- The topmost of three horizontal boards that close the lower part of a dog house door.
- Datum: the nominal lower edge of its visible face, and the door's front face, with which it is flush.
- Above: the underside of a rail, at 74 mm, to which it can be fixed.
- Below: a board with a tongue that rises 5.5 mm past the datum, from 6 to 12 mm behind the face. In front of the tongue that board ends 1.5 mm below the datum. It swells by up to 1.5 mm, about half of it upward, since it is pinned to the uprights at mid-height.
- Sides: uprights 280 mm apart, each with a groove 6 wide and 6 deep, from 6 to 12 mm behind the face.
- One bolt screw, 3 × 10 through a 1.5 mm plate, enters 62 mm up and 107 mm left of the middle, seen from outside. It may not come out at the back.
- A dog pushes outward with 200 N. Rain on the face.
- 3,000 a year.

The board hangs from the rail, so its top edge is square for glue and all movement goes to the bottom. There a rebate 7 high at the back leaves a 6 mm lip over the lower board's tongue. The lower edge stands 1 mm above the datum and the top of the rebate 8 mm. That leaves 2.5 mm free, under the lip and above the tongue, and a lap of 4.5.

The boards need that room when wet. This board is as wide as the lower one and also swells by up to 1.5 mm, all of it downward, while the lower one's tongue rises by about 0.8. Together that is 2.3 mm, which leaves 0.2 to spare. With the lower edge at the datum only 1.5 mm would be free, and the boards would jam by about 0.8 mm.

It is 12 mm cedar. With 200 N at mid-span the stress is 200 × 280 / 4 / (66 × 12² / 6) = 9 MPa, leaving out the lip.

The ends are routed from the front to tongues 5.8 thick and 5.5 long. They slide in the 6 mm grooves with 0.2 to spare, and the face stays flush with the frame. Overall length is 291.

The bolt screw's pilot is 9 deep, so 3 mm of wood covers it at the back.

The model, in CadQuery:

```python
"""Upper door board."""

import cadquery as cq

THICK_BOARD = 12  # roof, door and flaps
COURSE = 74
VEE = 1.5
LAP = 7  # stepped lap of the boards
LOWER_EDGE = 1  # above the datum, since this board swells only downward
DOORWAY_W = 326
DOOR_GAP = 3
STILE = 20
DOOR_W = DOORWAY_W - 2 * DOOR_GAP
RAIL_W = DOOR_W - 2 * STILE
MID_RAIL_Z = 324
TONGUE_T = 5.8
TONGUE_L = 5.5
LEAF_T = 1.5
BOLT_X = -129
BOLT_Z = 321
BOLT_HOLES = [(x, y) for x in (-22, 22) for y in (9, -9)]
SCREWS = {"Flap screw": (3, 10)}

# Shiplap: the lip of a board sheds water over the tongue of the one below.
section = [
    (LOWER_EDGE + VEE, 0), (LOWER_EDGE, -VEE), (LOWER_EDGE, -THICK_BOARD / 2),
    (LOWER_EDGE + LAP, -THICK_BOARD / 2), (LOWER_EDGE + LAP, -THICK_BOARD),
    (COURSE, -THICK_BOARD), (COURSE, -VEE), (COURSE - VEE, 0),
]
board = cq.Workplane("YZ").polyline(section).close().extrude(RAIL_W / 2 + TONGUE_L, both=True)

# tongues for the stiles
rebates = (
    cq.Workplane("XY")
    .rarray(RAIL_W + TONGUE_L, 1, 2, 1)
    .box(TONGUE_L, 3 * COURSE, 2 * (THICK_BOARD - TONGUE_T))
)
board = board.cut(rebates)

# Pilot hole for a screw that first passes through the bolt's plate
x, y = BOLT_HOLES[3]
d, length = SCREWS["Flap screw"]
result = (
    board.copyWorkplane(cq.Workplane("XY"))
    .pushPoints([(BOLT_X + x, BOLT_Z + y - (MID_RAIL_Z - COURSE))])
    .hole(round(0.7 * d, 1), length - LEAF_T + 0.5)
)
```
